- Finger lever for one pole of a two-pole breaker. The other pole's lever sits 17.8 mm along the same axis (+z), and the two must always turn together.
- Datum: the lever's axis, z = 0 in the pole's middle, angles from the grip's centreline.
- Bearings: 2.8 mm holes, 4.3 deep, in faces at z = ±3.35. The case leaves an opening 14.4 in diameter and 6.9 wide; outside it the pole is 17.8 wide.
- Throw 80° from OFF to ON, counter-clockwise seen from +z. Stop ribs from both sides, 2 thick on radius 4.4, lie at 140° to 175° when OFF, measured to the centres of their round ends.
- A 1.2 mm wire link enters 3 mm from +z, at radius 5.1 and -146°, and pushes back with 17 N. A return spring's 0.5 mm hook enters 0.8 mm from -z at the same spot.
- The box's front plane is 21.5 mm from the axis.
- One finger throws both poles with under 20 N.
- 66,000 a year, indoors.

The finger's force sets the lever. With the grip's centre at 16 mm, two links need at most 2 x 17 x 5.1 / 16 = 11 N, plus the return spring. The grip's tip passes 18.4 mm from the axis, 3 mm inside the box's front.

The drum is 14 mm across and 6.5 mm wide, to turn in the case's opening. Outside the case the lever flares to the full 17.8 mm, which gives the finger more to push on.

A peg, 2.4 mm thick and 5 mm long, is pressed into the neighbouring grip with 0.03 mm of interference. It sits at the grip's centre, where the long lever keeps its load small.

Link and spring have blind holes with 1.6 mm of plastic between them. A curved groove runs on the case's ribs, and its ends are the stops.

Glass-filled PA6 makes the 2.6 mm trunnions stiff enough to be moulded on. All holes and pockets lie along the axis, so the mould needs no side cores. Drum and lever are cored to a 2.4 mm web.

The model, in CadQuery:

```python
"""Branch handle."""

import math
import cadquery as cq

DRAFT = 0.5
PLAY = 0.1
PRESS = 0.03
WALL = 1.2
THROW = 80
ROD_D = 1.2
ROD_DEPTH = 3
TRUNNION_D = 2.6
TRUNNION_L = 3
HUB_WEB = 2.4
HUB_CORE = 3.8
CRANK_SPOKE = 55
STOP_R, STOP_T = 4.4, 2
HANDLE_SPRING_HOOK = 1.8


class Frame:
    """The sizes of one kind of breaker."""

    def __init__(self, pole, hub_r, hub_w, grip, grip_r, way, crank, crank_r, stop):
        self.pole = pole
        self.hub_r = hub_r
        self.hub_w = hub_w
        self.grip = grip
        self.grip_r = grip_r
        self.way = way
        self.crank = crank
        self.crank_r = crank_r
        self.stop = stop


def polar(radius, angle, centre=(0, 0)):
    return (centre[0] + radius * math.cos(math.radians(angle)), centre[1] + radius * math.sin(math.radians(angle)))


def heading(start, end):
    return math.degrees(math.atan2(end[1] - start[1], end[0] - start[0]))


BRANCH = Frame(
    pole=17.8,
    hub_r=7, hub_w=6.5, grip=50, grip_r=16, way=1,
    crank=-96, crank_r=5.1, stop=(225, 190),
)
GRIP_D, GRIP_ROOT, GRIP_FLARE, FLARE_R = 4.8, 8, 12.5, 8
GRIP_CORE_RADII, TIE_PEG_D, TIE_PEG_L, LEAD_IN = (1.8, 1.3), 2.4, 5, 0.4


def disc(centre, diameter):
    return lambda inset: cq.Workplane("XY").moveTo(*centre).circle(diameter / 2 - inset)


def arm(a, b, radii):
    """Two round ends and the tangents between them."""
    spread = math.degrees(math.acos((radii[0] - radii[1]) / math.dist(a, b)))

    def outline(inset):
        radius_a, radius_b = (radius - inset for radius in radii)
        tail = [polar(radius_a, heading(a, b) + turn, a) for turn in (spread, 180, -spread)]
        head = [polar(radius_b, heading(a, b) + turn, b) for turn in (-spread, 0, spread)]
        return (
            cq.Workplane("XY")
            .moveTo(*tail[0])
            .threePointArc(tail[1], tail[2])
            .lineTo(*head[0])
            .threePointArc(head[1], head[2])
            .close()
        )

    return outline


def arc_slot(centre, radius, start, end, width):
    start, end = sorted((start, end))
    middle = (start + end) / 2

    def outline(inset):
        half = width / 2 - inset
        outer, inner = radius + half, radius - half
        return (
            cq.Workplane("XY")
            .moveTo(*polar(outer, start, centre))
            .threePointArc(polar(outer, middle, centre), polar(outer, end, centre))
            .threePointArc(polar(half, end + 90, polar(radius, end, centre)), polar(inner, end, centre))
            .threePointArc(polar(inner, middle, centre), polar(inner, start, centre))
            .threePointArc(polar(half, start - 90, polar(radius, start, centre)), polar(outer, start, centre))
            .close()
        )

    return outline


def drafted(outline, z0, z1, angle=DRAFT):
    """A prism with the mould's draft: full size at z0, smaller at z1."""
    inset = abs(z1 - z0) * math.tan(math.radians(angle))
    sections = sorted([(z0, 0), (z1, inset)])
    wires = [outline(by).val().moved(cq.Location((0, 0, z))) for z, by in sections]
    return cq.Workplane(obj=cq.Solid.makeLoft(wires, True))


def handle_hub(body, f):
    """Adds the cored drum with its trunnions, blind holes for rod and spring, and the groove whose ends are the stops."""
    half, (off, on, crank) = f.hub_w / 2, (angle - f.grip for angle in (*f.stop, f.crank))
    slack = f.way * math.degrees(2.5 * PLAY / STOP_R)
    inner, outer = HUB_CORE / 2, f.hub_r - WALL
    core = arc_slot((0, 0), (inner + outer) / 2, crank + CRANK_SPOKE, crank + 360 - CRANK_SPOKE, outer - inner)
    groove = arc_slot((0, 0), STOP_R, off - slack, on - f.way * THROW + slack, STOP_T + 4 * PLAY)
    for side, depth in ((1, ROD_DEPTH + PLAY), (-1, HANDLE_SPRING_HOOK)):
        body = (
            body.union(drafted(disc((0, 0), 2 * f.hub_r), 0, side * half))
            .cut(drafted(core, side * half, side * HUB_WEB / 2))
            .cut(drafted(groove, 0, side * half, -DRAFT))
            .union(drafted(disc((0, 0), TRUNNION_D), side * half, side * (half + TRUNNION_L)))
            .cut(drafted(disc(polar(f.crank_r, crank), ROD_D + PLAY), side * half, side * (half - depth)))
        )
    return body


f = BRANCH
half, wide, root, grip = f.hub_w / 2, f.pole / 2, f.hub_r + 2 * PLAY, (f.grip_r, 0)

lever = arm((f.hub_r - GRIP_ROOT / 4, 0), grip, (GRIP_ROOT / 2, GRIP_D / 2))
lever_core = arm((root + GRIP_CORE_RADII[0], 0), (GRIP_FLARE, 0), GRIP_CORE_RADII)
handle = drafted(lever, 0, wide).union(drafted(lever, 0, -wide))
for side in (-1, 1):
    handle = handle.cut(drafted(lever_core, side * wide, side * HUB_WEB / 2))

# the lever flares from the drum to the pole's width
neck = (
    cq.Workplane("XZ")
    .moveTo(GRIP_FLARE, wide)
    .radiusArc((root, half), FLARE_R)
    .lineTo(0, half)
    .lineTo(0, wide)
    .close()
    .extrude(GRIP_ROOT, both=True)
)
handle = handle.cut(neck).cut(neck.mirror("XY"))

handle = handle.cut(drafted(disc(grip, TIE_PEG_D - PRESS), -wide, -HUB_WEB / 2))
handle = handle.union(drafted(disc(grip, TIE_PEG_D), wide, wide + TIE_PEG_L))
handle = handle.faces(">Z").edges().chamfer(LEAD_IN)
handle = handle_hub(handle, f)

result = handle
```
